- Bars the sliding bolt of a small box lock against knocks, and lets it pass only while the right key turns.
- Sizes from the key's axis, x sideways, y up.
- It swings on a fixed peg, 1.6 across, at (-11.5, 5.2).
- The bolt carries a stump, 1.2 wide and 1.6 high, centred at (7, 5.2). It slides to (10, 5.2) and must be held at both places.
- The key's bit sweeps a circle of 5.5 radius and must raise the part.
- A coil spring, 2 across and 7.8 long when free, pushes it down at x = 6.5 from a roof at y = 13.9.
- Room: x = ±14, y = -0.2 to 10.2, 1.8 deep.
- A key that lifts too little or too much must fail.
- Yearly number: 5,000.

The stump works in a window with two teeth. At rest the window's roof lies on the stump, and the upper tooth hangs 1.2 mm down beside it. The tooth is 1.4 mm wide, in the 1.8 mm between the stump's two places.

The right key lifts the lever by 5 degrees. At the tooth, 20 mm from the peg, that is 1.7 mm, so the tooth clears the stump by 0.5 mm. A lower tooth, 0.6 mm high, then stands 0.5 mm below the stump and catches it if the lift is too great. The belly is cut to the bit's own circle in the lifted position, so the lift holds steady while the bit passes.

The top edge at y = 7.4 squeezes the spring by 1.3 mm at rest.

It is 1.5 mm brass, which slides well and fits the 1.8 mm room. The webs round the window are 1.4 mm, thin for a combined punch, so it is pierced first and blanked at the next station.

The model, in CadQuery:

```python
"""Lever. At rest on the bolt's stump. Lifted, its belly is the circle that the bit sweeps, and its gate lets the stump through."""

import cadquery as cq

PEG = 1.6
THROW = 3
BOLT_PLAY = 0.15
BIT_R = 5.5
LEVER, PIVOT, EYE, LEVER_WEB, BELLY_Z, LIFT = 1.5, (-11.5, 5.2), 2.2, 1.4, 3.7, 5  # the right key lifts it by 5 degrees
STUMP, STUMP_X = (1.2, 1.6), 7  # on the bolt, level with the lever's pivot
TEETH, GATE_PLAY = (1.2, 0.6), 0.5  # the upper tooth bars the stump at rest, the lower one if the lever is lifted too far
BIT_PLAY = 0.15  # the key leaves the bolt this short of its end wall

middle, roof, top = STUMP_X + THROW / 2, PIVOT[1] + STUMP[1] / 2, PIVOT[1] + EYE
window = (THROW + STUMP[0] + 4 * BOLT_PLAY, sum(TEETH) + STUMP[1] + 2 * GATE_PLAY)
end, foot = middle + window[0] / 2 + LEVER_WEB, roof - window[1] - LEVER_WEB

sweep = cq.Workplane("XY").circle(BIT_R).extrude(LEVER).rotate((*PIVOT, 0), (*PIVOT, 1), -LIFT)
outline = (
    cq.Workplane("XY")
    .polyline([(PIVOT[0], BELLY_Z), (0, BELLY_Z), (0, foot), (end, foot), (end, top), (PIVOT[0], top)])
    .close()
    .extrude(LEVER)
    .cut(sweep)
    .edges("|Z and (not <X)")
    .fillet(LEVER / 2)
)
eye = cq.Workplane("XY").center(*PIVOT).circle(EYE).extrude(LEVER)
peg_hole = cq.Workplane("XY").center(*PIVOT).circle(PEG / 2 + 0.08).extrude(LEVER)

gate = cq.Workplane("XY").center(middle, roof - window[1] / 2).rect(*window).extrude(LEVER)
for y, tooth in zip((roof, roof - window[1]), TEETH):
    gate = gate.cut(
        cq.Workplane("XY")
        .center(middle, y)
        .rect(THROW - STUMP[0] - 2 * BIT_PLAY - 0.1, 2 * tooth)
        .extrude(LEVER)
    )
gate = gate.edges("|Z").fillet(0.25)

result = outline.union(eye).cut(peg_hole).cut(gate)
```
